Driven rear wheels on a light toy need grip on smooth floors, and a hard plastic wheel alone would spin. Design the tyre: two a toy, 400,000 a year.

The wheel's seat is 8 mm wide. It measures 32 mm across at both edges and rises evenly to a ridge of 33 mm at mid-width. There are no flanges. The fitted tyre should roll at 36 mm, within 1 mm, to keep the toy level.

The axle needs about 6 mN m to walk, shared by both tyres, and the rear wheels carry roughly 1 N together. A child will also shove the toy sideways, and the tyre must not walk off its seat. It is fitted by hand, with no adhesive.

The tyre has to hold itself on the wheel, so its bore is moulded 0.8 mm smaller in diameter than the seat and follows the same ridge. Stretched on, it is strained about 2.5%, and the ridge in its groove keeps it from creeping sideways.

TPE grips and can be injection moulded. At a friction of 0.8, 1 N on an 18 mm radius gives about 14 mN m, against the 6 needed.

The ring is 8 mm wide and about 1.9 mm thick at the middle. The tread is crowned, from 35 mm at the shoulders to 36 mm at the middle. Stretching adds nearly 0.4 mm to the radius, so the fitted tyre rolls at about 36.7 mm, inside the limit. The mould parts at the middle of the tread, and the soft ring strips off the core's ridge.

CAD program (CadQuery, mm):

```python
"""Tyre. Its bore is moulded small, and is stretched over the wheel."""

import cadquery as cq

WHEEL_D = 36
WHEEL_WIDE = 8
TYRE_T, TYRE_RIDGE, TYRE_STRETCH = 2, 0.5, 0.4
TYRE_SEAT = ((WHEEL_D / 2 - TYRE_T, 0), (WHEEL_D / 2 - TYRE_T + TYRE_RIDGE, -WHEEL_WIDE / 2), (WHEEL_D / 2 - TYRE_T, -WHEEL_WIDE))

shoulder = WHEEL_D / 2 - 0.5
tyre = (
    cq.Workplane("XZ")
    .polyline([(shoulder, 0), *((r - TYRE_STRETCH, z) for r, z in TYRE_SEAT), (shoulder, -WHEEL_WIDE)])
    .threePointArc((WHEEL_D / 2, -WHEEL_WIDE / 2), (shoulder, 0))
    .close()
    .revolve(360, (0, 0), (0, 1))
)

result = tyre
```
